- Presses the foot of a cubicle's side panel against the floor's turned-down edge. Each of the four panels has one, on the outside.
- Datum: the panel's lower edge, at the middle of its length.
- Four M6 screws, 11 mm up, at ±138 and ±414 mm, pass through it and the 2 mm panel into the floor's edge. Their heads are 10.5 mm across.
- The panel is 900 mm long, with a flange standing outward at either end; it is flat for 446 mm each way. A stiffener starts 69 mm above the lower edge.
- Load: wind suction, taken as 1 kPa. The foot holds a triangle of 900 × 450/2 mm, or 0.2 m²: 200 N outward.
- No gap may admit a 12.5 mm probe.
- Rain and splashes, -25 to 40 C.
- Volume: 160 a year.

Between screws the panel's foot is only a flat 2 mm edge, 276 mm long, and each head grips no more than 10.5 mm of it. A continuous strip carries the clamping along the edge and doubles the metal there.

It is a plain bar, 860 × 40 × 2 mm, laser cut from galvanised DX51D with no bends. The zinc suits the splashed foot of the wall.

The strip alone has 40 × 2³/12 = 26.7 mm⁴. At the triangle's peak the load is 450 mm × 1 kPa = 0.45 N/mm, and, taken as free to turn at the screws, it bows between them by at most 5 × 0.45 × 276⁴/(384 × 200 000 × 26.7) = 6.4 mm, even if the panel gave no help. That is about half of the 12.5 mm probe.

At 860 mm it ends 16 mm short of each flange's bend, and so lies flat. Its 40 mm height stays 29 mm below the stiffener. The four 6.6 mm holes are 11 mm above its lower edge, in line with the screws.

The model, in FreeCAD:

```python
"""Sill strip."""

import FreeCAD as App
import Part
from FreeCAD import Vector

RIGHT = Vector(1, 0, 0)
CLEAR = {6: 6.6, 8: 9, 10: 11, 12: 13.5, 16: 17.5}
CASE_D = 1800
WALL_T, DECK_T = 2, 3  # walls and door; floor, rails and roof
PLINTH_H = 125
FLOOR_Z = PLINTH_H + DECK_T
SKIRT = 30
WALL_Z = FLOOR_Z - SKIRT
PANEL_D = CASE_D / 2  # each side wall is two panels
SILL_Z, SILL_H, SILL_L = WALL_Z + 11, 40, PANEL_D - 40
SILL_SCREWS = (-414, -138, 138, 414)  # the outer ones hold the uprights' feet against the wind


def holes(d, spots, way, reach=8):
    """Holes along way, reaching to both sides of each spot."""
    return [Part.makeCylinder(d / 2, 2 * reach, spot - way * reach, way) for spot in spots]


strip = Part.makeBox(WALL_T, SILL_L, SILL_H, Vector(-WALL_T / 2, -SILL_L / 2, 0))
result = strip.cut(holes(CLEAR[6], [Vector(0, y, SILL_Z - WALL_Z) for y in SILL_SCREWS], RIGHT))

Part.show(result)
```
